Fine dust that passes the mesh of a bagless canister has to be spun out before the air reaches the pleated filter, in each of 100,000 canisters a year. With heights from the room's floor and radii from the canister's axis, the air rises inside a neck of 35.5 mm radius at z 250; above it a shelf at z 277.8, open inside about 50 mm radius, offers a seat to glue on. A plate at z 290 closes the top and sends six outlet tubes of 5.4 mm radius down by 15 mm, on a 23.5 mm pitch radius, and at the bottom, z 211, the dust must fall through six holes of 4.6 mm radius on the same pitch into a closed chamber.

The outlet tubes and dust holes set six cyclones in a ring. I mould them as one piece with their carrying plate, since six loose cones would need six seals. ABS bonds well to its neighbours, and the cones taper both ways from the plate, so the mould needs no slide.

Each cyclone has about 9 mm of inner radius at the top, which leaves a ring nearly 4 mm wide round the outlet tube for the air to spin in. From z 266 it narrows to a 6 mm dust outlet at z 211. The tip is 4.3 mm in outer radius and enters its hole with 0.3 mm to spare.

The plate is 1.6 mm thick and rests on the shelf out to 57 mm radius. It blocks every way up but a central hole of 23 mm, so all air reaches the space above and must enter the cyclones from there. Each has a side opening 5 mm wide and 10.6 high, set off centre, which starts the spin.

The model, in CadQuery:

```python
"""Cyclone cluster."""

import cadquery as cq

RIB = 1.6
SEPARATOR_Z, SEPARATOR_R = (248, 258, 276, 288, 297), 52
FLARE_Z = (204, 215)
CYCLONES, CYCLONE_AT, CYCLONE_R, VORTEX_Z = 6, 23.5, 10.5, 290


def turned(profile):
    """A profile of (radius, z) revolved about an upright axis."""
    return cq.Workplane("XZ").polyline(profile).close().revolve(360, (0, 0, 0), (0, 1, 0))


def around(body):
    """The body repeated at every cyclone."""
    return (
        cq.Workplane("XY")
        .polarArray(CYCLONE_AT, 0, 360, CYCLONES)
        .eachpoint(lambda loc: body.val().moved(loc))
    )


z, r, tip = SEPARATOR_Z[2] + 1.8, CYCLONE_R, FLARE_Z[1] - 4

plate = cq.Workplane("XY", origin=(0, 0, z)).circle(SEPARATOR_R + 5).circle(11.5).extrude(RIB)

cyclone = turned([
    (0, tip), (4.3, tip), (r, z - 12), (r + 0.2, z), (r + 1.1, z),
    (r + 1.1, z + RIB), (r + 0.2, z + RIB), (r + 0.1, VORTEX_Z), (0, VORTEX_Z),
])
# the two corners between the wall and the flange
cyclone = cyclone.edges(cq.selectors.RadiusNthSelector(3)).fillet(RIB / 2)

bore = turned([(0, tip), (3, tip), (r - 1.5, z - 12), (r - 1.2, VORTEX_Z), (0, VORTEX_Z)])

# tangential inlet
inlet = (
    cq.Workplane("XY", origin=(0, 0, VORTEX_Z))
    .moveTo((-r - 1 - 3) / 2, (3 + 8) / 2)
    .rect(r + 1 - 3, 8 - 3)
    .extrude(z + RIB - VORTEX_Z, taper=1)
)

result = plate.union(around(cyclone)).cut(around(bore)).cut(around(inlet))
```
